Controls at the front of a warehouse robot need a common carrier. Positions are x to the robot's left, y forward from the lift's axis, z above the deck; mm.
- Deck: M6 threads at (±134, 274); M5 spacers 75 high at (±134, 460). Between its cast ribs it is open from x -124 to 124, at y 262 to 284 and 296 to 322.
- A swinging castor beam and its posts fill y 331 to 449, up to z 64, and 73 at x ±150; wheels below throw spray.
- A lift plate ends at y 259.5. Bridge legs stand 304 apart.
- Navigation computer, on z 78: M4 at (-1, 392), (-139, 392).
- Distribution board, on z 85: M3 at x 20 and 140, y 345 and 435, and at (59, 345).
- Safety controller, on z 3: M4 at (24, 304), (-120, 272).
- Converter, upright, its back at y 324: M4 at x 27 and 141, z 38; it sheds heat.
- Units are fitted from their own side only. 1,000 a year.

The castor beam splits the space into a low floor behind it and a high one above it. One sheet with two bends covers both: floor, riser and step. The step's underside is at 75 mm, only 2 mm over the beam's shoulders at full swing, and it shields the board and computer from spray.

The riser's front face is at y 327, 4 mm short of the beam's posts. Its back takes the converter, so otherwise idle sheet becomes a seat that also draws off heat. That favours aluminium; 3 mm of 5052-H32 bends well.

The tray is 300 mm wide, between legs 304 apart, and runs from y 262 to 470. Two screws hold the floor to the deck, and two hold the step to its spacers.

Nobody can reach a nut under the tray once it is in. Units therefore screw into pressed-in M4 nuts, in 5.4 mm holes, and the board onto pressed-in standoffs, in 4.2 mm holes.

The nuts stand 2 mm out below the sheet, so the safety controller's two hang in the deck's openings. At the brief's (-120, 272), a nut has no clearance: its 7.9 mm flange reaches x -123.95, and the cast rib begins at -124. The controller and both its holes therefore sit 2 mm to the left of the brief's places, at x 26 and -118. That leaves 2 mm beside the rib, and 1 mm between the controller's foot and the converter as it is lowered in; 3 mm would leave none there. The robot's layout must place the controller there too.

CAD program (build123d, mm):

```python
"""Electronics tray, with X forward from the lift's axis, Y to the robot's left and Z up from the deck.

The places below are first given on the robot: x to the left, y rearward, z from the ground, with the deck at 53.
"""

from build123d import *

CLEAR = {3: 3.4, 4: 4.5, 5: 5.5, 6: 6.6, 8: 9, 10: 11}  # clearance holes, ISO 273
CLINCH_HOLE = 5.4
STANDOFF_HOLE = 4.2
SHEET, BEND = 3, 3  # thickness and inside bend radius
UP = (0, 0, 1)
REAR = (0, 1, 0)


def corners(across, along, x=0, y=0):
    return [(x + i * across / 2, y + j * along / 2) for i, j in ((1, 1), (-1, 1), (-1, -1), (1, -1))]


def both_sides(points):
    return [*points, *[(-x, y) for x, y in reversed(points)]]


def holes(points, d, low, high):
    """Cylinders along Z, to be subtracted."""
    return [Solid.make_cylinder(d / 2, high - low, Plane((x, y, low))) for x, y in points]


def folded(line, thickness, radius, width):
    """A strip along Y, bent to a middle line of (x, z) points with that inside radius."""
    with BuildPart() as strip:
        with BuildLine(Plane.XZ) as path:
            FilletPolyline(*line, radius=radius + thickness / 2)
        start, second = (Vector(x, 0, z) for x, z in line[:2])
        with BuildSketch(Plane(start, x_dir=(0, 1, 0), z_dir=second - start)):
            Rectangle(width, thickness)
        sweep(path=path.wire())
    return strip.part


DECK_Z = 53
RIB_X = 134
BAY_SCREWS, STEP_TAPS = both_sides([(RIB_X, -274)]), both_sides([(RIB_X, -460)])
TRAY_SPACER = (75, 10)
TRAY_Z = DECK_Z + SHEET
TRAY_WIDE, RISER_Y, STEP_Z, CONVERTER_Z = 300, -324, DECK_Z + TRAY_SPACER[0], 91
TRAY = Pos(0, 0, DECK_Z) * Rot(0, 0, -90)  # with X forward
TRAY_LINE = [(262, SHEET / 2), (SHEET / 2 - RISER_Y, SHEET / 2), (SHEET / 2 - RISER_Y, TRAY_SPACER[0] + SHEET / 2), (470, TRAY_SPACER[0] + SHEET / 2)]
CONTROL_BOX, CONTROL_AT = (96, 124, 40), Pos(-70, -392, STEP_Z + SHEET) * Rot(0, 0, -90)
SAFETY_AT = Pos(-46, -288, TRAY_Z) * Rot(0, 0, -90)  # 2 to the left of the brief's place, so that a nut clears the deck's rib
SAFETY_SCREWS = corners(32, 144)[::2]
CONVERTER, CONVERTER_AT = (48, 100, 26), Plane((84, RISER_Y, CONVERTER_Z), x_dir=UP, z_dir=REAR).location
POWER_BOARD = (130, 100)
POWER_BOARD_AT = (80, -390)


def ears(size):
    return [(0, way * (size[1] / 2 + 7)) for way in (1, -1)]


def board_holes(size, at=(0, 0)):
    return corners(size[0] - 10, size[1] - 10, *at)


POWER_HOLES = [*board_holes(POWER_BOARD), (-21, 45)]  # the fifth lies between the terminal blocks
POWER_STANDOFFS = [(POWER_BOARD_AT[0] + x, POWER_BOARD_AT[1] + y) for x, y in POWER_HOLES]
UNIT_SEATS = [at * Pos(x, y) for points, at in ((ears(CONTROL_BOX), CONTROL_AT), (SAFETY_SCREWS, SAFETY_AT), (ears(CONVERTER), CONVERTER_AT)) for x, y in points]  # on the tray, at each screw

strip, drills = folded(TRAY_LINE, SHEET, BEND, TRAY_WIDE), [at * hole for at in UNIT_SEATS for hole in holes([(0, 0)], CLINCH_HOLE, -SHEET, 0)]
for points, d in ((BAY_SCREWS, CLEAR[6]), (STEP_TAPS, CLEAR[5]), (POWER_STANDOFFS, STANDOFF_HOLE)):
    drills += holes(points, d, DECK_Z, STEP_Z + SHEET)
with BuildPart() as tray:
    add(strip)
    add([TRAY.inverse() * drill for drill in drills], mode=Mode.SUBTRACT)

result = tray.part
```
